When a cabinet's sliding door is pushed shut, its leading edge has to stop square against the left wall and seal out dust. Design the upright member that does this; 50 a year.

Measure x from the wall's inner face with the door shut, positive into the door, and heights from the door's middle. The wall has an upright groove 7.5 wide and 7.5 deep, its middle 9 behind the door's face. The door's panel begins at x 2 with a lip 6 thick, flush with the face and 207 high. Behind the lip the panel begins at x 12.2. The plies of its edge are to be hidden. Rails close the frame above and below: behind the lip from 93.5 outward, in front from 103.5 outward.

The door is 12 thick, weighs 1.1 kg and has 0.5 mm of side play in its tracks, so it may arrive slightly off line. The member shows whenever the door stands open.

Stop, seal and edge cover can be one strip of polished mahogany, with its grain upright, sawn and routed from both faces.

The rear half is a tongue 6 mm thick and 187 high, between the rails. It reaches 7 mm into the wall's groove, which closes the straight path for dust. The tip stays 0.5 short of the groove's floor, so the tongue never takes the blow. Its nose is a full half round of 3 mm radius, which steers a door that arrives off line into the groove.

The stop is the shoulder at x 0: the front half of the strip, 6 mm thick and 207 high, meets the wall along its whole height. This part is only 2 mm wide, just enough to hide the panel's plies.

Behind the panel's lip the strip runs on to x 12. That gives a 10 mm lap for glue.

The part in OpenSCAD (millimetres):

```openscad
// Door stile, lying on its back: x is as in the brief, heights run along y, and the door's face is on z = 0.

$fn = 96;

HEIGHT = 250;
BOARD = 18;
PLAY = 0.5;  // wood running on wood
INNER_H = HEIGHT - 2 * BOARD;
DOOR = 12;  // thickness
TONGUE = 6;  // thickness
TONGUE_L = 7;
NOSE = TONGUE / 2;  // the leading tongue is half round, and finds its track
HEADROOM = 1;  // above the upper tongue
FACE_H = INNER_H - 2 * (HEADROOM + PLAY);
DOOR_LAP = 10;  // the frame reaches so far behind the panel
RIB = 2;  // of the frame; it covers the panel's plies, and the veneer stops at it
PANEL_H = FACE_H - 2 * RIB;
LAP_H = PANEL_H - 2 * DOOR_LAP;  // between the rails

// The rear half of a rail or the stile, with its half-round nose.
module tongue_strip(right, low, high) {
    translate([0, high, 0])
        rotate([90, 0, 0])
            linear_extrude(high - low)
                hull() {
                    translate([NOSE - TONGUE_L, NOSE - DOOR])
                        circle(r = NOSE);
                    translate([NOSE - TONGUE_L, -DOOR])
                        square([right - NOSE + TONGUE_L, TONGUE]);
                }
}

module stile() {
    union() {
        tongue_strip(RIB + DOOR_LAP, -LAP_H / 2, LAP_H / 2);
        translate([0, -PANEL_H / 2, TONGUE - DOOR])
            cube([RIB, PANEL_H, DOOR - TONGUE]);
    }
}

stile();
```
